This lid closes the speed controller's housing on a quadcopter arm, in the propeller's wash (about 1 N downward). 2,000 a year.

From the motor's axis, with z up from the ground and the arm toward -x: the housing is 32 mm wide and ends at x = -96. Its edge lies at z = 30.5 from x = -20 to -43, at 34 from -46 to -76, and at 37 from -80 back. Inside the edge stands a wall 28.4 mm across, leaning in 1 degree a side, with 1.7 mm pilot holes in both flanks at (x, z) = (-40.5, 33) and (-88, 40.5). Its top lies at z = 35.5 as far back as x = -77, and at 45.2 from -80.5 back.

A heat sink, 14.6 x 20 mm, centred at x = -44.7, has fins up to z = 45 that need open air. Its two ears, with the screw heads on them, reach 14.1 mm to each side of the middle, up to z = 42.1. A capacitor 12.5 mm across lies along x from -99 to -79, axis z = 44. The motor's can turns at radius 25 mm; don't touch it.

The wash is a light load, so wall thickness follows moulding, not strength: about 1.6 mm of glass-filled nylon throughout.

The roof lies at z = 45, level with the fins, which stand in a 15.4 x 21.6 mm window straight under the propeller. Three chevron slots behind it and seven 1.3 mm holes in each flank add air. At the rear the roof steps up to 47 mm, and a round hump bridges the capacitor with 0.25 mm of play; its tunnel is open at both ends, where the capacitor stands out by about 3 mm. Lengthwise the opening in the roof runs on to x = -78, 1 mm past the capacitor's front end. If it stopped at x = -79, just where the capacitor ends, a can slightly long or set forward would keep the lid from going down.

The front ends at x = -27.5, 2.5 mm from the turning can. The lower edge follows the housing's stepped seam, and the inside clears the upright wall by 0.2 mm and the heat sink's screw heads by 0.1 mm.

Screw holes and vents point sideways, so the mould needs a slide on each side anyway. The slides form the whole flank, which can then stay upright without draft.

The model, in CadQuery:

```python
"""Pod cover."""

import math
import cadquery as cq

M2_CLEAR = 2.4
POD_END, POD_W, POD_TOP, STEP_TOP, STEP_XS = -96, 32, 45, 47, (-76, -79)
HUMP_L = 14
DRAFT = 1
COVER_WALL = 1.6
COVER_FRONT = -27.5
COVER_SCREWS = [(-40.5, 33), (-88, 40.5)]
SEAM = [(-20, 30.5), (-43, 30.5), (-46, 34), (-76, 34), (-80, 37), (-100, 37)]
CAP_D = 12.5
CAP_Z = 44
SINK_X, FINS, FIN_PITCH, FIN_T, FIN_L = -44.7, 6, 2.7, 1.1, 20
SINK_L = (FINS - 1) * FIN_PITCH + FIN_T


def lean(height):
    """What the mould's draft comes to over this height."""
    return height * math.tan(math.radians(DRAFT))


def cover_hollow(rear=POD_END - 1):
    roof, rim, inner = POD_TOP - COVER_WALL, SEAM[0][1], POD_W / 2 - COVER_WALL
    high, (foot, top) = STEP_TOP - COVER_WALL, (x - 0.5 for x in STEP_XS)
    low_y, high_y = inner + lean(1), inner - lean(high - rim)
    side_view = (
        cq.Workplane("XZ")
        .polyline([
            (COVER_FRONT - COVER_WALL, rim - 1), (rear, rim - 1), (rear, high), (top, high), (foot, roof),
            (COVER_FRONT - 4.8, roof), (COVER_FRONT - lean(8) - COVER_WALL, POD_TOP - 6.5),
        ])
        .close()
        .extrude(POD_W, both=True)
    )
    return (
        cq.Workplane("YZ", origin=(rear, 0, 0))
        .polyline([(low_y, rim - 1), (high_y, high), (-high_y, high), (-low_y, rim - 1)])
        .close()
        .extrude(COVER_FRONT - rear)
        .intersect(side_view)
    )


def cover_tunnel(rear=POD_END - 1):
    r = CAP_D / 2 + 0.25
    # Runs 1 mm past the capacitor's front end
    return (
        cq.Workplane("YZ", origin=(rear, 0, 0))
        .moveTo(-r, CAP_Z - 2)
        .lineTo(r, CAP_Z - 2)
        .lineTo(r, CAP_Z)
        .threePointArc((0, CAP_Z + r), (-r, CAP_Z))
        .close()
        .extrude(STEP_XS[1] + 1 - rear)
    )


def hump_side(low, rear):
    """Seen from the side, the hump's front leans back."""
    front = POD_END + HUMP_L
    return (
        cq.Workplane("XZ")
        .polyline([
            (rear, low), (front + 0.2 * (STEP_TOP - low), low),
            (front - 0.2 * 8, STEP_TOP + 8), (rear + lean(STEP_TOP + 8 - low), STEP_TOP + 8),
        ])
        .close()
    )


def cover_holes():
    vents = (
        cq.Workplane("XZ", origin=(SINK_X, 0, 42.2))
        .rarray(2.5, 1, 7, 1)
        .circle(0.65)
        .extrude(POD_W, both=True)
    )
    screws = cq.Workplane("XZ").pushPoints(COVER_SCREWS).circle(M2_CLEAR / 2).extrude(POD_W, both=True)
    return vents, screws


hump = (
    cq.Workplane("YZ", origin=(POD_END, 0, CAP_Z))
    .circle(CAP_D / 2 + 0.25 + COVER_WALL)
    .extrude(HUMP_L, both=True)
    .intersect(hump_side(STEP_TOP, POD_END + 0.5).extrude(10, both=True))
)

cover = (
    cq.Workplane("XZ")
    .polyline([
        (COVER_FRONT, SEAM[0][1]), *SEAM[1:-1], (POD_END, SEAM[-1][1]),
        (POD_END + lean(10), STEP_TOP), (STEP_XS[1], STEP_TOP), (STEP_XS[0], POD_TOP),
        (COVER_FRONT - 4, POD_TOP), (COVER_FRONT - lean(8), POD_TOP - 6),
    ])
    .close()
    .extrude(POD_W / 2, both=True)
    .edges()
    .filter(lambda e: e.Center().z >= POD_TOP - 0.01 and abs(e.Center().y) > 1)
    .chamfer(0.8)
    .union(hump)
    .cut(cover_hollow())
    .cut(cover_tunnel())
)

# Window for the fins, chevrons and side vents
window = (
    cq.Workplane("XY", origin=(SINK_X, 0, POD_TOP))
    .rect(SINK_L + 0.8, FIN_L + 1.6)
    .extrude(-COVER_WALL)
)
cover = cover.cut(window)
chevron = (
    cq.Workplane("XY", origin=(0, 0, POD_TOP))
    .polyline([(0, 0), (-3.6, 4.8), (-5.2, 4.8), (-1.7, 0), (-5.2, -4.8), (-3.6, -4.8)])
    .close()
    .extrude(-COVER_WALL)
)
for k in range(3):
    cover = cover.cut(chevron.translate((-55 - 4 * k, 0, 0)))
for holes in cover_holes():
    cover = cover.cut(holes)

result = cover
```
